The customer's tool bolts to this piece, the last one on a robot arm. Its outer face must follow ISO 9409-1-125-6-M10: rim 160 mm, recess 80 mm, six M10 on a 125 mm circle and a 10 mm pin hole on the same circle.

Behind it is the output of a reducer. Measured from that output's face, a 30 mm pilot stands 6 mm out. There are eight tapped M8 holes on a 60 mm circle, and an 8 mm relieved pin at radius 47 stands 9 mm out, in line with the tool's pin hole and midway between two of the M8 holes. A fixed ring of 146 mm diameter lies 2 mm behind the face. It has a dot on its rim, and the flange needs one that faces it when the axis is at zero: a quarter turn clockwise from the pin, seen from the tool.

The tool weighs up to 120 kg, with its centre 250 mm ahead. Torque about the axis peaks at 650 Nm. Tools are changed often, so threads and recess must last. Keep it short, since every millimetre adds to the load on the wrist.

Threads that are used for years and a recess that must keep its size call for a tough steel. I take 42CrMo4 bar, turned, then drilled, tapped and reamed on the mill, and blackened.

The thickness adds up from the front: 8 mm for the recess, 9 for the sunk heads of the M8 screws and 9 of steel under them, 26 in all. The heads end below the recess's floor, so no tool can touch them.

The M10 threads are 18 mm deep and stay blind. The rim is 160 mm over the front 16 mm only; behind that 148 mm is enough, which saves weight.

A 30 mm bore centres the flange on the reducer, and the relieved pin sets only its angle. The torque goes through friction: 8 × 30 kN × 0.15 × 0.03 m is about 1,080 Nm, against a peak of 650. The 30 kN call for M8 screws of class 12.9; class 8.8 gives about 17 kN, and so only 610 Nm, which is too little.

The model, in CadQuery:

```python
"""Tool flange. Its outer face is z = 0; the reducer's output face lies against its back, at z = -26."""

import math
import cadquery as cq

DOWEL_FIT = 0.02  # the hole over the pin is this much wider than the pin
DIAMOND_PIN = (8, 20, 9)  # diameter, length, relieved end


def reamed(plane, origin, d, depth):
    """A cutter with a drill point, along the plane's y axis; a negative depth goes the other way."""
    tip = depth + math.copysign(0.3 * d, depth)
    return (
        cq.Workplane(plane, origin=origin)
        .polyline([(0, 0), (d / 2, 0), (d / 2, depth), (0, tip)])
        .close()
        .revolve(360, (0, 0, 0), (0, 1, 0))
    )


FLANGE_T = 26
TOOL_FLANGE = (
    (15.5, -FLANGE_T), (73, -FLANGE_T), (74, 1 - FLANGE_T), (74, -16),
    (79, -16), (80, -15), (80, -1), (79, 0),
    (40.5, 0), (40, -0.5), (40, -8), (15, -8), (15, 0.5 - FLANGE_T),
)

flange = cq.Workplane("XZ").polyline(TOOL_FLANGE).close().revolve(360, (0, 0, 0), (0, 1, 0))

# M8 screws to the reducer, with their heads sunk below the recess
flange = (
    flange.copyWorkplane(cq.Workplane("XY", origin=(0, 0, -8)))
    .polarArray(30, 22.5, 360, 8)
    .cboreHole(9, 15, 9)
)

# M10 threads for the tool, 18 deep, and their tap drill
flange = flange.copyWorkplane(cq.Workplane("XY")).polarArray(62.5, 30, 360, 6).hole(10, 18)
flange = flange.copyWorkplane(cq.Workplane("XY")).polarArray(62.5, 30, 360, 6).hole(8.5, 21)

# the tool's pin hole
flange = flange.cut(reamed("XZ", (62.5, 0, 0), 10, -12))

# in the reducer, in line with the pin hole
flange = flange.cut(reamed("XZ", (47, 0, -FLANGE_T), DIAMOND_PIN[0] + DOWEL_FIT, DIAMOND_PIN[2] + 2))

# one of two dots that face each other across a joint when its axis is at zero
flange = flange.cut(reamed("XY", (0, -74, 5 - FLANGE_T), 3, 1))

result = flange
```
